- Guides one lift chain and two hoses (on the truck's far side, one cable of the same size) over the top of a ram that raises the fork carriage. Two per truck, 600 a year.
- Axle: a 35 mm stub, with 72.3 between its collar and a retaining ring. It takes bought wrapped bushes, 35 x 39 x 35.
- Datum: the collar.
- Chain: leaf chain BL634, 27.4 over the pins, plates 18 deep. It asks for 28.8 between flanges and a tread of at least 95. Its middle runs about 17.5 from the collar; each strand pulls 9.2 kN.
- Hoses: 12.5 across, side by side, beyond the chain; least bend radius 45.
- Chain and hoses must come down 58 from the axis and run at the same speed.
- A guard plate lies 71 above the axis.
- About 26 rev/min while lifting; greasy, indoors.

Equal speed means one pitch circle, so each groove's floor is set by what runs in it. The chain's tread is 116 - 18 = 98 across, above the 95 it asks for. The hoses' floor is 116 - 12.5 = 103.5, and their centre line bends at 58.

The chain groove is 29 wide and the hose groove 26, which leaves two hoses 1 mm of room. The rim is 134 across: it stands level with the chain's outer edge and passes 4 mm under the guard, so a slack chain can't climb out.

The body is 72 wide and turned from C45 bar, then zinc-plated. Its 39 mm bore takes a bush from each end. The chain pulls over the middle of the first one: 18.5 kN / (35 x 35) = 15 MPa, slow and acceptable. Groove edges that a hose could touch are broken by 0.3 mm.

CAD program (OpenSCAD, mm):

```openscad
// Free pulley.

$fn = 192;

EDGE_BREAK = 0.3;  // on the grooves' edges at the rim, which a hose may meet
AUX_HOSE = 12.5;
CHAIN_H = 18;
FREE_R = 58;
PULLEY_W = 72;
PULLEY_SEAT = 39;
FREE_GROOVES = [[3, 32, CHAIN_H], [35, 61, AUX_HOSE]];  // from, to, depth

SEAT_CHAMFER = 0.8;
RIM_CHAMFER = 0.5;

// No square edge meets a hose as it runs into its groove.
function groove(pitch_r, rim, a, b, depth) = [
    [rim, a - EDGE_BREAK],
    [rim - EDGE_BREAK, a],
    [pitch_r - depth / 2, a],
    [pitch_r - depth / 2, b],
    [rim - EDGE_BREAK, b],
    [rim, b + EDGE_BREAK]
];

module pulley(pitch_r, grooves) {
    rim = pitch_r + CHAIN_H / 2;
    seat = PULLEY_SEAT / 2;
    rotate_extrude()
        polygon([
            [seat, SEAT_CHAMFER],
            [seat + SEAT_CHAMFER, 0],
            [rim - RIM_CHAMFER, 0],
            [rim, RIM_CHAMFER],
            for (g = grooves) each groove(pitch_r, rim, g[0], g[1], g[2]),
            [rim, PULLEY_W - RIM_CHAMFER],
            [rim - RIM_CHAMFER, PULLEY_W],
            [seat + SEAT_CHAMFER, PULLEY_W],
            [seat, PULLEY_W - SEAT_CHAMFER]
        ]);
}

pulley(FREE_R, FREE_GROOVES);
```
